On the input of a hollow reducer in a robot's elbow, a pulley takes the drive from a 6 mm wide toothed belt of S4.5M form and has 40 teeth for the ratio. The reducer's input sleeve ends in a flat face with a 45 mm outside and four M3 threads on a 34 circle; the belt's middle runs 6 mm from that face, and a 20 mm tube with cables in it passes through the centre and doesn't turn with the sleeve. It turns at up to 5,300 rpm with 0.7 N m, the other pulley guides the belt on both edges, and production is 1,200 a year.

At 0.7 N m the belt pulls with only 0.7 / 0.0286 = 24 N, so strength decides nothing here. Low inertia at 5,300 rpm does, and aluminium 6061-T6 gives it. The blank is turned, the 40 curved grooves are milled, and anodising guards them against wear.

Forty teeth at 4.5 mm pitch make the outside 56.5 mm. A recess 2 deep fits over the 45 mm sleeve and centres the pulley, so the four M3 screws only clamp and drive it. They pass right through the body.

The toothed part is 13 wide for a 6 mm belt. The belt runs from 3 to 9 mm off the sleeve's face and has room to wander a little. A flange of 60.5 mm stands on the reducer's side only; the other side stays open, so the belt slips on from there.

The bore is 22 mm, so the pulley runs 1 mm clear of the cables' tube.

CAD program (FreeCAD, mm):

```python
"""Roll pulley."""

import FreeCAD as App
import Part
from FreeCAD import Vector
from math import acos, atan2, cos, hypot, pi, radians, sin, sqrt

CLEARANCE = {3: 3.4}


def polar(r, angle):
    return Vector(r * cos(radians(angle)), r * sin(radians(angle)), 0)


def circle_of(count, d, first=0):
    return [polar(d / 2, first + 360 * k / count) for k in range(count)]


def arc(centre, start, end):
    """The shorter arc about a centre."""
    way = (start - centre) + (end - centre)
    way.normalize()
    middle = centre + way * (start - centre).Length
    return Part.Arc(start, middle, end).toShape()


BELT_PITCH = 4.5
PITCH_LINE = 0.38
BELT_TOOTH, GROOVE_FLANK, GROOVE_ROOT, GROOVE_TIP = 2.93, 3.05, 1.3, 0.5  # S4.5M: the tooth's width, and the groove's radii; each flank is struck from the far side of the tooth, on the pitch line
ROLL_TEETH = 40
ROLL_BORE, ROLL_PULLEY_LENGTH = 22, 14


def pulley_across(teeth):
    return teeth * BELT_PITCH / pi - 2 * PITCH_LINE


def pulley_teeth(teeth):
    """The section through the teeth, with a groove on +x."""
    outside = pulley_across(teeth) / 2
    pitch_radius = outside + PITCH_LINE

    # centres of the flank, root and tip arcs on the groove's lower side
    flank = Vector(pitch_radius, BELT_TOOTH / 2, 0)
    root = Vector(pitch_radius - sqrt((GROOVE_FLANK - GROOVE_ROOT) ** 2 - (BELT_TOOTH / 2) ** 2), 0, 0)
    reach, tip_radius = hypot(flank.x, flank.y), outside - GROOVE_TIP
    turn = acos((reach ** 2 + tip_radius ** 2 - (GROOVE_FLANK + GROOVE_TIP) ** 2) / (2 * reach * tip_radius))
    angle = atan2(flank.y, flank.x) - turn
    tip = Vector(tip_radius * cos(angle), tip_radius * sin(angle), 0)

    # where the arcs meet
    a = tip * (outside / tip_radius)
    b = flank + (tip - flank) * (GROOVE_FLANK / (GROOVE_FLANK + GROOVE_TIP))
    c = flank + (root - flank) * (GROOVE_FLANK / (GROOVE_FLANK - GROOVE_ROOT))
    upper_flank, upper_tip, d, e, f = [Vector(p.x, -p.y, 0) for p in (flank, tip, c, b, a)]
    following = App.Rotation(Vector(0, 0, 1), 360 / teeth).multVec(a)

    groove = [
        arc(tip, a, b),
        arc(flank, b, c),
        arc(root, c, d),
        arc(upper_flank, d, e),
        arc(upper_tip, e, f),
        arc(Vector(0, 0, 0), f, following),
    ]
    edges = []
    for k in range(teeth):
        edges += [edge.rotated(Vector(0, 0, 0), Vector(0, 0, 1), 360 * k / teeth) for edge in groove]
    return Part.Face(Part.Wire(edges))


def make_pulley(teeth, bore):
    across = pulley_across(teeth)
    flange = Part.makeCylinder(across / 2 + 2, 3, Vector(0, 0, -2))
    toothed = pulley_teeth(teeth)
    toothed.translate(Vector(0, 0, 1))
    piece = flange.fuse(toothed.extrude(Vector(0, 0, ROLL_PULLEY_LENGTH - 1))).removeSplitter()

    # bore and recess, with their chamfers
    profile = [
        (0, -2),
        (45 / 2 + 0.3, -2),
        (45 / 2, -2 + 0.3),
        (45 / 2, 0),
        (bore / 2, 0),
        (bore / 2, ROLL_PULLEY_LENGTH - 0.5),
        (bore / 2 + 0.5, ROLL_PULLEY_LENGTH),
        (0, ROLL_PULLEY_LENGTH),
        (0, -2),
    ]
    section = Part.Face(Part.makePolygon([Vector(x, 0, z) for x, z in profile]))
    piece = piece.cut(section.revolve(Vector(0, 0, 0), Vector(0, 0, 1), 360))

    # clearance holes for cap screws
    for spot in circle_of(4, 34, 45):
        piece = piece.cut(Part.makeCylinder(CLEARANCE[3] / 2, ROLL_PULLEY_LENGTH + 2, spot - Vector(0, 0, 1)))
    return piece


result = make_pulley(ROLL_TEETH, ROLL_BORE)
Part.show(result)
```
